In a coaxial robot joint this shaft carries the motor's rotor and drives the gear's cam. Heights run from the rear bearing's shoulder toward the gear.
- Rear bearing, 10 bore: -6 to 0; clamped by a magnet holder with a 7 mm pilot, 2 long, and an M5 stud reaching 10 into the shaft.
- A circlip leaves 14.6 mm free from 0 to 1; the bearing's boss ends at 2.7.
- Rotor hub, 13 bore: 5 to 12.5, with a 3 x 3 x 6 key; then a 1 mm spacer.
- Front bearing, 12 bore: 13.5 to 21.5, fitted from the gear's end.
- Lip seal for 12 mm: 23.7 to 28.7.
- Cam, 10 bore: 31 to 38.5, with a 3 x 3 x 6 key slid in from the end, in line with the other.
- Retaining compound holds hub and cam on their seats, against the thrust too.
- A guide rod screws into the front end at assembly, M3.
- 1.15 N m, 80 N of thrust, 1,530 rpm; 1,200 a year.

Torque hardly loads this shaft: 1.15 N m gives about 7 MPa in the 9.6 mm relief, before the keyway. Bores and shoulders set its steps, and running truth sets its process. It is C45, turned with stock, hardened at the seal and ground between centres. The holes in its ends have 60° seats for them, opening to 4.5 mm at the M3 thread and to 7.6 mm at the holder's pilot; on plain 45° edges 0.3 mm wide, a 60° centre would ride on the inner rims. The seats leave 4.3 mm of full M3 thread for the guide rod, and take 0.5 mm of the pilot's 2 mm. The centre for the pilot needs its point ground off to 6 mm across, which ends it 1.1 mm short of the M5 thread. With its point on, it would be 4.7 mm across there and strike the thread's 4.2 mm core before it seats.

- Bearing journals are 10.005 and 12.005 mm for a light press. Hub and cam seats are 0.02 mm under size, so those parts slide on.
- The seal land is 11.97 mm, so the front bearing passes without marking it. Its end tapers to spare the lip.
- A 15.5 mm collar from 3 to 5 takes the hub and clears the bearing's boss by 0.3 mm.
- The tail ends 0.3 mm inside the rear bearing, so the holder clamps the ring and not the shaft.
- Reliefs 1 mm wide let the wheel run out at each shoulder.
- The cam's keyway is open at the end; the hub's is closed.

The model, in CadQuery:

```python
"""Motor shaft."""

import math
import cadquery as cq

EDGE = 0.3  # broken edges
COVER_H, PLATE_H, HOUSING_H = 7.5, 6.5, 24.5
M3 = (3, 0.5)
M5 = (5, 0.8)
DRILL_POINT = 140
BEARING_H = 17
BRIM_T = 3
SPLINE_H = 6.5
CAM_RECESS_H = 3.5
CAM_BORE = 10
CAM_H = 11
KEY_W = 3
KEY_SHAFT = 1.8
CAM_KEY_L = 6
HUB_KEY_L = 6
HUB_BORE = 13
HUB_L = 7.5
FRONT_BEARING, REAR_BEARING = (12, 28, 8), (10, 22, 6)  # 6001 and 6900: bore, outside, width
SPACER_T = 1
SEAL_LEAD = 1
SEAL_LAND_D = 11.97  # the front bearing passes over it without marking it
SEAT_PRESS = 0.005
SLIP = 0.02
SHAFT_NECK_D, COLLAR_D, COLLAR_T, SHORT, RELIEF_W, RELIEF_H = 13, 15.5, 2, 0.3, 1, 0.2
END_TAP, END_DRILL, STUD_TAP, STUD_DRILL = 6, 7.5, 11.5, 13
CENTRE_ANGLE, END_SEAT_D, TAIL_SEAT_D = 60, 4.5, 7.6  # seats for the grinding centres
HOLDER_H = 3.85
HOLDER_PILOT_D = 7
HOLDER_BORE_L = 2.5
SENSOR_GAP = 2
CEILING = 23
BOARD_SEAT = 2.5
CHIP_H = 1.65
Z_PLATE = COVER_H
Z_HOUSING = Z_PLATE + PLATE_H
Z_BRIM = Z_HOUSING + HOUSING_H
Z_RING = Z_BRIM + BRIM_T
Z_SPLINE = Z_RING + BEARING_H
Z_OUTPUT = Z_SPLINE + SPLINE_H
Z_CAM = Z_OUTPUT + 0.5 - CAM_H  # the cam stands 0.5 proud of the output face
Z_SHAFT_END = Z_CAM + CAM_H - CAM_RECESS_H
Z_FRONT = Z_HOUSING + CEILING
Z_HUB = Z_FRONT - SPACER_T - HUB_L
Z_BOARD = Z_PLATE + BOARD_SEAT
Z_HOLDER = Z_BOARD + CHIP_H + SENSOR_GAP
Z_REAR = Z_HOLDER + HOLDER_H
Z_SHAFT = Z_REAR + REAR_BEARING[2]  # the shoulder on the rear bearing
SHAFT_TAIL, SHAFT_COLLAR, SHAFT_CAM, SHAFT_END = SHORT - REAR_BEARING[2], Z_HUB - Z_SHAFT, Z_CAM - Z_SHAFT, Z_SHAFT_END - Z_SHAFT
SHAFT_STEP, SHAFT_SEAL = SHAFT_COLLAR + HUB_L - SHORT, Z_FRONT + FRONT_BEARING[2] - Z_SHAFT
HUB_KEY_Z = (SHAFT_COLLAR + SHAFT_STEP) / 2
JOURNALS = [  # ground diameter, from, to
    (REAR_BEARING[0] + SEAT_PRESS, SHAFT_TAIL, -RELIEF_W),
    (HUB_BORE - SLIP, SHAFT_COLLAR + RELIEF_W, SHAFT_STEP),
    (FRONT_BEARING[0] + SEAT_PRESS, SHAFT_STEP + RELIEF_W, SHAFT_SEAL),
    (SEAL_LAND_D, SHAFT_SEAL + RELIEF_W, SHAFT_CAM),
    (CAM_BORE - SLIP, SHAFT_CAM + RELIEF_W, SHAFT_END),
]


def turned(*corners):
    """A round piece, from the diameters and heights of its half section."""
    points = [(d / 2, z) for d, z in corners]
    return cq.Workplane("XZ").polyline(points).close().revolve(360, (0, 0, 0), (0, 1, 0))


def rims(piece, *corners):
    """The round edges at these diameters and heights."""
    return piece.edges("%CIRCLE").filter(
        lambda e: any(abs(2 * e.radius() - d) < 1e-4 and (e.Center() - cq.Vector(0, 0, z)).Length < 1e-4 for d, z in corners)
    )


def tapped_hole(thread, tapped, drilled):
    """A blind tapped hole, downward from z = 0."""
    d, core = thread[0], thread[0] - thread[1]
    point = core / 2 / math.tan(math.radians(DRILL_POINT / 2))
    return turned((0, 0), (d, 0), (d, -tapped), (core, -tapped), (core, -drilled), (0, -drilled - point))


def relief(journal):
    """Diameter of the grinding relief at a journal's shoulder."""
    return round(journal, 1) - 2 * RELIEF_H


tail = JOURNALS[0][0]
outline = [(tail, SHAFT_TAIL), (tail, -RELIEF_W), (relief(tail), -RELIEF_W), (relief(tail), 0), (SHAFT_NECK_D, 0),
           (SHAFT_NECK_D, SHAFT_COLLAR - COLLAR_T), (COLLAR_D, SHAFT_COLLAR - COLLAR_T), (COLLAR_D, SHAFT_COLLAR)]
for d, start, end in JOURNALS[1:]:
    outline += [(relief(d), start - RELIEF_W), (relief(d), start), (d, start), (d, end)]
shaft = turned((0, SHAFT_TAIL), *outline, (0, SHAFT_END))

# pilot and thread for the magnet holder
pilot = cq.Workplane("XY", origin=(0, 0, SHAFT_TAIL)).circle(HOLDER_PILOT_D / 2).extrude(HOLDER_BORE_L)
stud_hole = tapped_hole(M5, STUD_TAP, STUD_DRILL).rotate((0, 0, 0), (1, 0, 0), 180).translate((0, 0, SHAFT_TAIL))
shaft = shaft.cut(pilot).cut(stud_hole)
shaft = shaft.cut(tapped_hole(M3, END_TAP, END_DRILL).translate((0, 0, SHAFT_END)))

shaft = rims(shaft, (JOURNALS[0][0], SHAFT_TAIL), (JOURNALS[1][0], SHAFT_STEP), (JOURNALS[-1][0], SHAFT_END)).chamfer(EDGE)

for d, face, way in ((TAIL_SEAT_D, SHAFT_TAIL, 1), (END_SEAT_D, SHAFT_END, -1)):  # the centres' seats, at the mouths of both holes
    depth = d / 2 / math.tan(math.radians(CENTRE_ANGLE / 2))
    shaft = shaft.cut(turned((0, face), (d, face), (0, face + way * depth)))

lip_lead = turned((SEAL_LAND_D - 2 * EDGE, SHAFT_CAM), (SEAL_LAND_D, SHAFT_CAM), (SEAL_LAND_D, SHAFT_CAM - SEAL_LEAD))
shaft = shaft.cut(lip_lead)

cam_keyway = (  # the cam's keyway runs out at the end
    cq.Workplane("YZ", origin=(CAM_BORE / 2 - KEY_SHAFT, 0, SHAFT_END))
    .slot2D(2 * CAM_KEY_L, KEY_W, 90)
    .extrude(KEY_W)
)
hub_keyway = (
    cq.Workplane("YZ", origin=(HUB_BORE / 2 - KEY_SHAFT, 0, HUB_KEY_Z))
    .slot2D(HUB_KEY_L, KEY_W, 90)
    .extrude(KEY_W)
)

result = shaft.cut(cam_keyway).cut(hub_keyway)
```
